- Job: the hinge pin on which a robot's wrist tilts at the end of its forearm.
- Datum: middle of the forearm, y = 0 along the pin.
- Forearm: two taper roller bearings, 40 mm bore, 19 mm wide, outer ends at y = ±60 mm. A 50 mm lip seal outside each, y = 62 to 70 mm.
- Wrist: two ears with 50 mm bores, from 76 to 125 mm on each side. Four M8 threads on a 72 mm circle in the face at y = +125.
- A sleeve, 50 mm outside and 40 mm inside, enters from the − side, presses on that bearing and is drawn up by an M12 screw. A 1 mm shim at y = −95 to −96 mm sets the preload.
- Load: about 25 kN across the pin when the arm hits a stop.
- Dust and wash-down; 300 a year.

The pin enters from one side through ear, bearings and ear, so its diameters only get smaller: a 90 mm flange, a 49.95 mm land and a 40 mm journal.

The land runs from the flange to y = 60 mm. It fills one ear, carries one seal, and its end is the shoulder for the first bearing. The journal continues through both bearings to y = −95 mm, where an M12 thread takes the screw that draws up the sleeve. The end face stops the shim, so shim thickness and not screw torque sets the preload.

Each side carries 12.5 kN, 50 mm from ear middle to bearing middle. That is 625 N m, or 625,000 / 6,283 = 99 MPa in the 40 mm journal.

42CrMo4, bought tempered, takes this easily. The seal asks for more: in dust its lip needs a track of about 55 HRC, and the tempered bar has about 30. The shaft is turned, induction hardened under the seal from y = 61 to 72 mm, then ground for the bearings and the seal. The 10 mm flange has four holes for the M8 screws.

The model, in build123d:

```python
"""Pitch shaft. It is drawn along z: z here is the brief's y, with the same zero and the flange at the + end."""

import math
from typing import NamedTuple
from build123d import *

X, Y, Z = Vector(1, 0, 0), Vector(0, 1, 0), Vector(0, 0, 1)
PITCH = {3: 0.5, 4: 0.7, 5: 0.8, 6: 1.0, 8: 1.25, 10: 1.5, 12: 1.75, 16: 2.0, 20: 2.5, 24: 3.0}  # ISO 261 coarse
CLEAR = {3: 3.4, 4: 4.5, 5: 5.5, 6: 6.6, 8: 9, 10: 11, 12: 13.5, 16: 17.5, 20: 22, 24: 26}  # ISO 273 medium
DRILL_POINT = 140
LEAD_IN = 0.8


class Holes(NamedTuple):
    """Like holes in one face. kind: clear, tap, ream, bore (H7, boring head) or seat (H7, milled round)."""
    at: list
    out: Vector
    d: float
    depth: float
    kind: str = "clear"
    blind: bool = False
    sink: tuple = (0, 0)
    fine: float = 0

    @property
    def pitch(self):
        return self.fine or PITCH[self.d]


def polar(radius, angle):
    return radius * math.cos(math.radians(angle)), radius * math.sin(math.radians(angle))


def facing(at, out):
    return Plane(origin=at, x_dir=Y if abs(Vector(out).X) > 1e-6 and abs(Vector(out).Y) < 1e-6 else X if abs(Vector(out).X) < 1e-6 else Z, z_dir=out)


def circle_of(centre, out, d, count, start=None):
    """Evenly spaced points; they straddle the x axis unless start gives the first one's angle."""
    first = 180 / count if start is None else start
    return [facing(centre, out).from_local_coords(polar(d / 2, first + 360 * k / count)) for k in range(count)]


def tapped(at, out, size, depth):
    return Holes(at, out, size, depth, "tap", True)


PITCH_BEARING, PITCH_BOSS = (40, 68, 19), (108, 70)  # 32008 X; the boss's diameter and half length
PITCH_SEAL = (50, PITCH_BEARING[1], 8)  # DIN 3760 AS, outside each bearing
PITCH_SHOULDER = PITCH_BOSS[1] - PITCH_SEAL[2] - 2
CLEVIS_FACE = 125
PITCH_SHAFT_D = PITCH_SEAL[0]


def path(points, closed=False):
    """Lines through (u, v) or (u, v, corner radius)."""
    spots, runs = [Vector(p[0], p[1]) for p in points], []
    for k, (spot, given) in enumerate(zip(spots, points)):
        if len(given) < 3 or not closed and k in (0, len(points) - 1):
            runs.append([spot])
            continue
        back, on = (spots[k - 1] - spot).normalized(), (spots[(k + 1) % len(spots)] - spot).normalized()
        half = math.radians(back.get_angle(on)) / 2
        reach = given[2] / math.tan(half)
        runs.append([spot + back * reach, spot + (back + on).normalized() * (given[2] / math.sin(half) - given[2]), spot + on * reach])
    edges = []
    for run, following in zip(runs, runs[1:] + runs[:closed]):
        edges += [Edge.make_three_point_arc(*run)] if len(run) == 3 else []
        edges.append(Edge.make_line(run[-1], following[0]))
    return Wire(edges)


def outline(points):
    face = Face(path(points, closed=True))
    return face if face.normal_at().Z > 0 else -face


def spin(profile, plane=Plane.XY, mode=Mode.ADD):
    """Revolves (diameter, z) or (diameter, z, corner radius) about the plane's normal."""
    half = plane.location * (Plane.XZ * outline([(p[0] / 2, *p[1:]) for p in profile]))
    revolve(half, Axis(plane.origin, plane.z_dir), mode=mode)


def drill_size(holes):
    """Diameter and full depth of the drill that starts a hole."""
    if holes.kind == "tap":
        return round(holes.d - holes.pitch + 0.01, 1), holes.depth + 2.5 * holes.pitch * holes.blind
    return (holes.d - 0.25, holes.depth + 2 * holes.blind) if holes.kind == "ream" else (holes.d, holes.depth)


def drill(*patterns):
    cutters = []
    for holes in patterns:
        r, (sink_d, sink) = holes.d / 2, holes.sink
        if sink:
            wall = [(0, 1), (sink_d / 2, 1), (sink_d / 2, -sink), (r, -sink)]
        elif holes.kind in ("ream", "bore", "seat"):
            wall = [(0, 0), (r + LEAD_IN, 0), (r, -LEAD_IN)]
        else:
            wall = [(0, 0), (r, 0)]
        floor = [(r, -holes.depth), (0, -holes.depth)]
        if holes.blind and holes.kind in ("tap", "ream"):
            core, deep = drill_size(holes)
            floor[1:] = [(core / 2, -holes.depth), (core / 2, -deep), (0, -deep - core / 2 / math.tan(math.radians(DRILL_POINT / 2)))]
        cutter = Solid.revolve(Plane.XZ * outline(wall + floor), 360, Axis.Z)
        cutters += [facing(at, holes.out).location * cutter for at in holes.at]
    add(cutters, mode=Mode.SUBTRACT)


class Turned(NamedTuple):
    """A turned piece along z. steps: (diameter, z where it ends), from start upward; bores likewise, with 0 where it is solid."""
    start: float
    steps: list
    bores: list = ()
    holes: list = ()


def stepped(start, steps, inside=False):
    """The (diameter, z) corners of a row of steps, each outside edge with its lead-in."""
    way, points, z0 = (-1 if inside else 1), [], start
    for k, (d, z1) in enumerate(steps):
        for z, up, other in ((z0, 1, steps[k - 1][0] if k else None), (z1, -1, steps[k + 1][0] if k + 1 < len(steps) else None)):
            proud = d and (other is None or way * (d - other) > 2 * LEAD_IN)
            points += [(d - way * 2 * LEAD_IN, z), (d, z + up * LEAD_IN)][::up] if proud else [(d, z)]
        z0 = z1
    return points


def turn(piece):
    spin(stepped(piece.start, piece.steps) + stepped(piece.start, piece.bores or [(0, piece.steps[-1][1])], True)[::-1])
    if piece.holes:
        drill(*piece.holes)


def screw_ring(z, d, count, size, depth, out=Z, **more):
    return Holes(circle_of((0, 0, z), Z, d, count), out, CLEAR[size], depth, **more)


PITCH_SHAFT = Turned(-95, [(PITCH_BEARING[0], PITCH_SHOULDER), (PITCH_SHAFT_D - 0.05, CLEVIS_FACE), (90, CLEVIS_FACE + 10)],
                     holes=[screw_ring(CLEVIS_FACE + 10, 72, 4, 8, 10), tapped([Z * -95], -Z, 12, 27)])
piece = PITCH_SHAFT

with BuildPart() as part:
    turn(piece)

result = part.part
```
